A servo reads its output angle with a potentiometer. This small piece links the potentiometer's shaft to the output gear, and any play in it becomes steering error.

Datum: the common axis, with z = 0 at the mouth of the gear's pocket and z upward into it. The steel pocket is 5 x 3.2 mm with 1.1 mm corner radii, 2.2 mm deep, and its mouth is chamfered by 0.3 mm. The shaft is brass, 3 mm across, with two flats 1.4 mm apart from z = −0.25 to its end at z = 1.95 mm.

The gear is lowered blind onto the shaft by hand, and may be lifted off again for repair. Only the potentiometer's friction has to be turned, through 98 degrees each way. There is grease nearby. Volume: 30,000 a year.

Play is the enemy here and the load is tiny, so a slightly springy plastic pressed on both sides suits the job. Acetal moulds accurately, tolerates grease and recovers after the shaft is pulled out.

Outside, the piece follows the pocket but is 0.06 mm larger each way, so it stays in the gear. Its leading edge is chamfered by 0.1 mm.

A slot tight over its whole length would need much force and an exact mould. I make the slot 1.5 mm wide, free of the flats, and add four small round ribs that leave 1.3 mm between them. They squeeze the 1.4 mm flats by 0.1 mm at four lines, spaced 1.7 mm apart to resist twist.

The gear goes on blind, so the slot's mouth opens to 3.6 x 2 mm and tapers inward. The slot runs right through, and a single core pin forms it.

The model, in OpenSCAD:

```openscad
// Coupler.
// Four ribs in its slot grip the flats of the potentiometer's shaft, so that the feedback has no play.

$fn = 96;
eps = 0.01;

BREAK = 0.1;
LEAD_IN = 0.3;
CRUSH = 0.1;
COUPLER_L = 5;
COUPLER_W = 3.2;
COUPLER_T = 2.2;
COUPLER_R = 1.1;
COUPLER_PRESS = 0.06;
COUPLER_RIB_R = 0.3;
COUPLER_RIB_PITCH = 1.7;
COUPLER_MOUTH_ANGLE = 35;
POT_SHAFT_D = 3;
POT_FLATS = 1.4;

module at_corners(l, w) {
    for (x = [-l / 2, l / 2], y = [-w / 2, w / 2])
        translate([x, y]) children();
}

module body() {
    r = COUPLER_R + COUPLER_PRESS / 2;
    hull()
        at_corners(COUPLER_L + COUPLER_PRESS - 2 * r, COUPLER_W + COUPLER_PRESS - 2 * r) {
            cylinder(r = r, h = COUPLER_T - BREAK);
            cylinder(r = r - BREAK, h = COUPLER_T);
        }
}

module slot() {
    difference() {
        intersection() {
            circle(POT_SHAFT_D / 2 + BREAK / 2);
            square([COUPLER_L, POT_FLATS + CRUSH], center = true);
        }
        at_corners(COUPLER_RIB_PITCH, POT_FLATS - CRUSH + 2 * COUPLER_RIB_R)
            circle(COUPLER_RIB_R);
    }
}

module mouth() {
    r = COUPLER_R / 2;
    h = 2 * LEAD_IN;
    slope = tan(COUPLER_MOUTH_ANGLE);
    hull()
        at_corners(POT_SHAFT_D + 2 * LEAD_IN - 2 * r, POT_FLATS + 2 * LEAD_IN - 2 * r)
            translate([0, 0, -eps])
                cylinder(r1 = r + eps * slope, r2 = r - h * slope, h = h + eps);
}

module coupler() {
    difference() {
        body();
        translate([0, 0, -eps])
            linear_extrude(COUPLER_T + 2 * eps) slot();
        mouth();
    }
}

coupler();
```
